A stabilised camera head stands on this housing, which also holds its pan motor. Heights are above ground, on the pan axis. Below is a flat plate at 1068, with four M5 screws from underneath on a 90 mm circle. The motor drops in from above: its body is 83.95 across, its 94 mm flange rests at 1192, and two M4 screws enter it radially at 1184, y ±50. Its round circuit board, 83.6 across, sits at 1136, with plugs below it within a radius of 32. A battery bracket bears on a 100 mm diameter with M4 screws at 1143 and 1172, 35° either side of −x. A switch box fits a 74 mm diameter between 1080 and 1126, with M4 screws at 1090 on +x and −y. Battery leads enter from −x at 1122 and the switch's lead at −33°, 1118. A 4 mm signal cable comes up through the middle of the plate to the circuit board. About 25 kg stands above, outdoors; 12 a year.

Every main surface is round about one axis, and the motor must stand square to the foot. The body is therefore turned from 6061-T6 bar, then cross-drilled and anodised.

The upper cup is 100 outside and 84 inside. Its 8 mm wall takes the bracket's M4 threads right through. Below the circuit board a ledge at 1132 steps the bore in to 64, which leaves room for the plugs. The neck is 74 outside, so its wall is 5 mm, still enough for the switch box's two threads. Braking at 0.3 g, with all 25 kg taken at the camera's height of 1510, tips it with 32 N m, which puts only about 1.8 MPa in it.

The foot is 108 across and 8 thick, tapped M5 through, with its screws outside the neck. The battery leads have a 10 mm hole and the switch's lead a 6 mm one, both below the cup. Two clearance holes near the top let the motor's screws in.

The part in CadQuery (millimetres):

```python
"""Pan body."""

import math
import cadquery as cq


def polar(radius, angle):
    return radius * math.cos(math.radians(angle)), radius * math.sin(math.radians(angle))


def ring(diameter, count, start=0):
    """Points evenly spaced on a bolt circle."""
    return [polar(diameter / 2, start + 360 * k / count) for k in range(count)]


CLEAR = {3: 3.4, 4: 4.5, 5: 5.5, 6: 6.6, 8: 9}
LEAD_IN = 0.5  # chamfer on seats, bores and shaft ends
SIDES = (1, -1)
UPPER_TOP = 530
TUBE_Z = [(UPPER_TOP, 905), (573, 923), (601, 1058)]
HEAD_PLATE_T = 10
HEAD_TOP = TUBE_Z[2][1] + HEAD_PLATE_T
BARREL_BORE = 84
BARREL_FROM = -4
BARREL_SCREW_Z = -12
PAN_FACE = 1196
PAN_BODY, PAN_NECK, PAN_FOOT, PAN_FOOT_PCD = (100, 1128), 74, (108, 8), 90
NECK_BORE = 64  # room for the plugs under the motor's circuit board
MOUNT_ANGLE = 35
MOUNT_SCREW_Z = (1143, 1172)
POD_Z = (1080, 1126)
POD_ANGLES = (-90, 0)
POD_WAY = (-33, 1118)


def holes(part, diameter, depth, *places):
    """Feature: a hole under each place."""
    for place in places:
        part = part.cut(cq.Workplane(place).circle(diameter / 2).extrude(-depth))
    return part


def make_pan_body():
    (body, neck_top), (foot, thickness), top = PAN_BODY, PAN_FOOT, PAN_FACE + BARREL_FROM
    pan = (
        cq.Workplane("XZ")
        .polyline([
            (NECK_BORE / 2, HEAD_TOP),
            (foot / 2, HEAD_TOP),
            (foot / 2, HEAD_TOP + thickness),
            (PAN_NECK / 2, HEAD_TOP + thickness),
            (PAN_NECK / 2, neck_top),
            (body / 2, neck_top),
            (body / 2, top - 2),
            (body / 2 - 2, top),
            (BARREL_BORE / 2 + LEAD_IN, top),
            (BARREL_BORE / 2, top - LEAD_IN),
            (BARREL_BORE / 2, neck_top + 4),
            (NECK_BORE / 2, neck_top + 4),
        ])
        .close()
        .revolve(360, (0, 0), (0, 1))
    )
    pan = pan.cut(
        cq.Workplane("XY", origin=(0, 0, HEAD_TOP))
        .pushPoints(ring(PAN_FOOT_PCD, 4, 45))
        .circle(5 / 2)
        .extrude(thickness)
    )
    pan = holes(pan, CLEAR[4], 10, *(radial(body / 2, s * 90, PAN_FACE + BARREL_SCREW_Z) for s in SIDES))
    pan = holes(pan, 4, 10, *mount_screws(body / 2), *pod_screws(PAN_NECK / 2))
    pan = holes(pan, 10, 10, radial(PAN_NECK / 2, 180, PACK_WAY_Z))  # the battery bracket's hole, in line with this one, is only 8 and keeps the leads off this edge
    pan = holes(pan, 6, 12, radial(PAN_NECK / 2, *POD_WAY))
    return pan


PACK_WAY_Z = 1122


def radial(radius, angle, z):
    return cq.Plane(origin=(*polar(radius, angle), z), xDir=(0, 0, 1), normal=(*polar(1, angle), 0))


def mount_screws(radius):
    return [radial(radius, 180 + s * MOUNT_ANGLE, z) for s in SIDES for z in MOUNT_SCREW_Z]


def pod_screws(radius):
    return [radial(radius, angle, POD_Z[0] + 10) for angle in POD_ANGLES]


result = make_pan_body()
```
